- This piece turns a row of blue LEDs into a line of light on the front of a laboratory cabinet, so that staff see from across the room that it is running.
- It lies on a sheet-metal ledge. Measured from the cabinet's front face, the ledge is 18.5 mm deep and ends at an upright. Its front edge is a bend of 3 mm outside radius, so the ledge is flat only from 3 mm behind the front face.
- The LED board, 750 mm long, is on that upright. Its face is 16.9 mm behind the front face.
- The roof's front edge is 12 mm above the ledge. The roof is fitted later and comes off for service.
- The side covers stand 792 mm apart.
- It carries no load. The room is at 15 to 35 °C, and the front is wiped, sometimes with 70% ethanol.
- Needed: 200 a year.

A plain bar fills this opening, so it is sawn from extruded translucent acrylic and needs no tool of its own.

It is 6 mm deep. With its front flush with the cabinet, that leaves 10.9 mm to the LED board, in which the light can spread before it enters the diffuser. How even the line looks must be judged on a first sample.

The height is 11.2 mm in a 12 mm opening, because the bar lies on elastic tape 0.5 mm thick. With the tape that makes 11.7 mm, and the roof goes on and off with 0.3 mm to spare. A bar 11.7 mm high would stand 0.2 mm too high on this tape, and the roof would press on it. The length is 791 mm at 20 °C. From there to 35 °C acrylic grows by 70 x 10⁻⁶ x 791 x 15 = 0.83 mm, which the 1 mm of total end play takes up.

Ethanol can craze acrylic that is under stress. The bar therefore has no holes, snaps or bends, and is held by elastic adhesive tape under its rear 3 mm, where the ledge is flat, free of clamping.

The part in OpenSCAD (millimetres):

```openscad
// Light strip.

$fn = 96;

SKIN_X = 395.5;
LIGHT_Z = [734, 746];
THICKNESS = 6;
TAPE = 0.5;  // between the ledge and the bar

translate([-SKIN_X, 0, 0])
    cube([2 * SKIN_X, THICKNESS, LIGHT_Z[1] - LIGHT_Z[0] - TAPE - 0.3]);
```
